Wanted: the driven gear of the middle stage in a pallet truck's three-stage gearbox.

- Driving pinion: 17 teeth, module 1.5, 20° spur, on a parallel shaft 54 mm away.
- Datum: a shoulder on the gear's own shaft. The pinion's teeth run from -9 to +16 mm, and the gearbox cover begins at +18 mm.
- Shaft seat: 25 mm diameter up to +10 mm, then 0.1 mm thinner from +11 mm. The gear is pressed on from that end.
- Key: 8 mm wide, 14 mm long, centred at +8 mm, to DIN 6885.
- Torque: 25 N m continuous, 57 N m peak, and 75 N m when the parking brake stops the truck.
- Runs in semi-fluid grease.

Centres and pinion settle the tooth count: 2 x 54/1.5 - 17 = 55, a ratio of 3.24.

I make the gear 16 mm wide, from the shoulder to the end of the pinion's teeth. That leaves 2 mm to the cover. At 75 N m the teeth carry 75/0.04125 = 1.8 kN. Their root stress is only about 185 MPa, but the flanks press on the pinion's with about 1100 MPa, which calls for a hardened gear. 16MnCr5 takes a hard case over a tough core.

It is a plain disc with no hub, because the teeth's width already covers the key. The blank is turned and hobbed, the keyway is broached, and the bore is ground after hardening to remove distortion.

The bore is 24.98 mm, a light press on the 25 mm seat. It slides freely over the thinner end of the shaft, so the fitter can find the key before the gear grips. Half-millimetre chamfers lead it on.

The part in CadQuery (millimetres):

```python
"""Second gear. The shaft's shoulder, the brief's zero, lies at z = 90, and the cover is toward +z."""

import math
import cadquery as cq

PRESS = 0.04
LIGHT_PRESS = 0.02
STAGE_2 = (1.5, 17, 55)
BACKLASH = 0.12
GEAR_Z = {1: (68, 81), 2: (90, 106), 3: (68, 88)}
GEAR_SEATS, GEAR_PRESS = {1: 20, 2: 25, 3: 28}, {1: PRESS, 2: LIGHT_PRESS, 3: PRESS}
KEYS = {1: (6, 12), 2: (8, 14), 3: (8, 28)}


def polar(radius, angle):
    return (radius * math.cos(math.radians(angle)), radius * math.sin(math.radians(angle)))


def teeth(workplane, module, count):
    """Involute teeth of 20 degrees, the first one on +x."""
    pitch = module * count / 2
    base, tip, root = pitch * math.cos(math.radians(20)), pitch + module, pitch - 1.25 * module
    involute = lambda r: math.sqrt(max(r * r - base * base, 0)) / base - math.acos(min(base / r, 1))
    half = lambda r: math.degrees((math.pi * module - 2 * BACKLASH) / (4 * pitch) + involute(pitch) - involute(r))
    low = max(base, root)
    radii = [low + (tip - low) * f for f in (0, 0.15, 0.4, 0.7, 1)]
    step = 360 / count
    outline = workplane.moveTo(*polar(root, -half(low)))
    for k in range(count):
        mid = 360 * k / count
        rising = [polar(r, mid - half(r)) for r in radii]
        falling = [polar(r, mid + half(r)) for r in reversed(radii)]
        if low > root:
            outline = outline.lineTo(*rising[0])
        outline = (
            outline.spline(rising[1:], includeCurrent=True)
            .threePointArc(polar(tip, mid), falling[0])
            .spline(falling[1:], includeCurrent=True)
        )
        if low > root:
            outline = outline.lineTo(*polar(root, mid + half(low)))
        outline = outline.threePointArc(polar(root, mid + step / 2), polar(root, mid + step - half(low)))
    return outline.close()


KEY_SIZES = {5: (5, 3, 2.3), 6: (6, 3.5, 2.8), 8: (7, 4, 3.3)}  # DIN 6885, by width: height, depth in the shaft, depth in the hub

stage = 2
gearing = STAGE_2

low, high = GEAR_Z[stage]
d = GEAR_SEATS[stage] - GEAR_PRESS[stage]
key = KEYS[stage][0]

keyway = cq.Workplane("XY", origin=(0, 0, low)).box(
    round(d) / 2 + KEY_SIZES[key][2], key, high - low, centered=(False, True, False)
)

gear = (
    teeth(cq.Workplane("XY", origin=(0, 0, low)), gearing[0], gearing[2])
    .extrude(high - low)
    .faces(">Z")
    .workplane(origin=(0, 0, high))
    .hole(d)
    .edges(cq.selectors.RadiusNthSelector(0))
    .chamfer(0.5)
    .cut(keyway)
)

result = gear
```
